We need the foot of a hand-turned desk mechanism, which also carries the lowest of three bearings on a vertical column. Heights are from the desk.

- Bearing: 6004, 20 mm bore, 12 mm wide, inner ring 27 mm outside, spanning 12 to 24 mm.
- Around it turns a ring 53 mm across, whose underside is at 10 mm.
- The next column piece sits at 24 mm and has a socket 12.2 mm across and 5 mm deep, with a conical roof above that.
- An M6 socket-head bolt (head 10 × 6 mm, on a 12 × 1.6 mm washer) enters from below and squeezes the column with 650 N. Its washer bears at 10 mm.
- Four self-adhesive rubber strips, 30 × 10 × 2 mm, touch the desk.

The product weighs 0.55 kg. It must stand on a 10 degree slope with its mass centre 70 mm up and 20 mm off the axis. Fifty a year, for dry rooms.

Standing on the slope sets the diameter. The line of weight falls 20 + 70 × tan 10° = 32 mm from the axis, so the feet must reach further than that. Their strips lie along the rim of a 76 mm disc, in recesses 1 mm deep, and their outer edges are 34 mm out.

Fifty a year suits filament printing, in PETG, foot down. I print it solid, because the bolt squeezes it and weight low down helps it stand.

The disc rises from 4 mm at the rim to 8 mm, which leaves 1 mm under the turning ring. A 25 mm shoulder carries only the bearing's inner ring. The journal has twelve crush ribs, 20.2 mm over their crests, so the fit doesn't depend on an exact printed diameter. A 12 mm spigot, 5 mm high, centres the next piece. The bolt's pocket is 12.6 mm wide and 9 mm deep, which keeps the head clear of the desk.

The model, in CadQuery:

```python
"""Base. A shallow conical foot with the first shaft of the column. z = 0 is the disc's underside, 1 mm over the desk."""

import math
import cadquery as cq

BIG_BORE = 20
BIG_W = 12
FOOT_L, FOOT_W, FOOT_H, FOOT_CORNER = 30, 10, 2, 2  # self-adhesive rubber strip
BEARING_EDGE = 0.3  # corners of the bearings' rings
PRESS = 0.2  # on crush ribs
SLIDE = 0.4  # a bought part that must drop in freely
LEAD = 0.5  # lead-in chamfers
EDGE = 0.4  # chamfer on edges that lie on the bed
CRUSH_COUNT, CRUSH_W, CRUSH_H, CRUSH_RAMP = 12, 0.8, 0.3, 1  # ribs on the journal
BASE_D, BASE_RIM_H, BASE_H, BASE_TOP_D, BASE_EDGE = 76, 4, 8, 50, 0.8
FOOT_COUNT, FOOT_CIRCLE_R, FOOT_ANGLE, FOOT_SINK = 4, 29, 45, 1  # along the rim: it tips over a line 34 from the axis
SHOULDER_D, SHOULDER_H = 25, 4.5  # between two 6004s; it touches only their inner rings
SPIGOT_D, SPIGOT_H = 12, 5  # centres the next shaft
BOLT_HOLE_D = 6.6  # M6 clearance
HEAD_POCKET_D, HEAD_POCKET_H = 12.6, 9  # for the ISO 4762 M6 head and its washer; it ends 2 below the bearing's seat
RING_H = 16.5
RING_GAP = 1
BASE_Z = FOOT_H - FOOT_SINK
RING_PITCH = RING_H + RING_GAP
RING_Z = [BASE_Z + BASE_H + RING_GAP + level * RING_PITCH for level in range(3)]
BIG_Z = [RING_Z[2] - steps * (BIG_W + SHOULDER_H) for steps in (2, 1, 0)]  # the top bearing is flush with its ring's underside
BASE_SEAT_H = BIG_Z[0] - BASE_Z


def turned(points):
    """A solid of revolution about Z from (radius, z) corners."""
    return cq.Workplane("XZ").polyline(points).close().revolve(360, (0, 0, 0), (0, 1, 0))


def crush_ribs(wall, crest, root, mouth):
    """Ribs on a round wall, from z = root toward the mouth, where they ramp down into it; wall and crest are radii."""
    back, ramp = 2 * wall - crest, mouth + math.copysign(CRUSH_RAMP, root - mouth)
    return (
        cq.Workplane("XY")
        .polarArray(wall, 180 / CRUSH_COUNT, 360, CRUSH_COUNT)
        .rect(4 * CRUSH_H, CRUSH_W)
        .extrude(2 * max(root, mouth))
        .intersect(turned([(back, root), (crest, root), (crest, ramp), (wall, mouth), (back, mouth)]))
    )


def journal(length, spigot):
    """A ribbed journal for a 6004, on z = 0. Its end butts on the next piece, so that the bolt only squeezes the column."""
    crest, s, hole, top = (BIG_BORE + PRESS) / 2, SPIGOT_D / 2, BOLT_HOLE_D / 2, length + SPIGOT_H
    wall = crest - CRUSH_H
    end = [(s, length), (s, top - LEAD), (s - LEAD, top), (hole + LEAD, top), (hole, top - LEAD)] if spigot else [(hole, length)]
    body = turned([(hole, 0), (wall, 0), (wall, length - BEARING_EDGE), (wall - BEARING_EDGE, length), *end])
    return body.union(crush_ribs(wall, crest, 0, length - LEAD))


r, s, pocket, hole = BASE_D / 2, SHOULDER_D / 2, HEAD_POCKET_D / 2, BOLT_HOLE_D / 2
base = (
    turned([(hole, BASE_SEAT_H), (hole, HEAD_POCKET_H), (pocket, HEAD_POCKET_H), (pocket, LEAD), (pocket + LEAD, 0), (r - EDGE, 0), (r, EDGE), (r, BASE_RIM_H),
            (BASE_TOP_D / 2, BASE_H), (s, BASE_H), (s, BASE_SEAT_H)])
    .edges("%CIRCLE")
    .filter(lambda e: abs(e.Center().z - BASE_RIM_H) < 1e-4)
    .fillet(BASE_EDGE)
    .union(journal(BIG_W, spigot=True).translate((0, 0, BASE_SEAT_H)))
)

# recesses for the feet
recesses = (
    cq.Workplane("XY")
    .polarArray(FOOT_CIRCLE_R, FOOT_ANGLE, 360, FOOT_COUNT)
    .rect(FOOT_W + SLIDE, FOOT_L + SLIDE)
    .extrude(FOOT_SINK)
    .edges("|Z")
    .fillet(FOOT_CORNER + SLIDE / 2)
)

result = base.cut(recesses)
```
